Two gripper claws are to close in step, although each has its own air cylinder. A lever between them does this: it swings about 28° either side of upright on a fixed pivot, and a link runs from each of its ends to one claw. A separate steel hub, 45 mm across with a 35.8 mm spigot, 15 mm long, is welded into its middle. The link ends are 22 mm wide and held against one face by M12 screws, 48 mm either side of the pivot on a straight line through it. The hub's body stands on that face too, and the plate that carries the pivot is only 1 mm behind the other. If one claw meets the shell first, a link pulls with 5 kN, roughly square to the lever. The shell's top passes 70 mm below the pivot. Indoors, painted, 12 a year.

A flat lever with three holes in line is quickest laser cut from plate, here 15 mm S235, which also matches the hub's spigot.

The arms are 30 mm wide with round ends, so they reach 63 mm from the pivot and pass the shell with 7 mm to spare. They run into a disc of 28 mm radius, which leaves 10 mm of plate round the 36 mm hole, and 5.5 mm of it outside the hub's body for a fillet weld. The hub is welded on that side only, as a bead on the back would rub on the pivot's plate.

The arm is most heavily bent where it leaves the disc, 24.4 mm from the screw: 5,000 × 24.4 = 122 N m on 2,250 mm³, or 54 MPa. The link pulls beside the plate rather than in it and so twists the arm as well, which is why the plate isn't thinner. The end holes are tapped M12 after welding, so no nuts stick out behind.

CAD program (build123d, mm):

```python
"""Rocker."""

from build123d import *

BOTH = (-1, 1)
UNDER_TOP = (Align.CENTER, Align.CENTER, Align.MAX)
ARM_T = 15
ARM_R = 28
ROCKER_ARM = 48


def drill(places, d, depth=None):
    """Holes right through, or to a depth from each place."""
    with Locations(*places):
        if depth:
            Cylinder(d / 2, depth, align=UNDER_TOP, mode=Mode.SUBTRACT)
        else:
            Hole(d / 2)


with BuildPart() as rocker:
    with BuildSketch():
        SlotCenterToCenter(2 * ROCKER_ARM, 30)
        Circle(ARM_R)
    extrude(amount=ARM_T)
    drill([(0, 0)], 36)
    drill([(s * ROCKER_ARM, 0) for s in BOTH], 12)

result = rocker.part
```
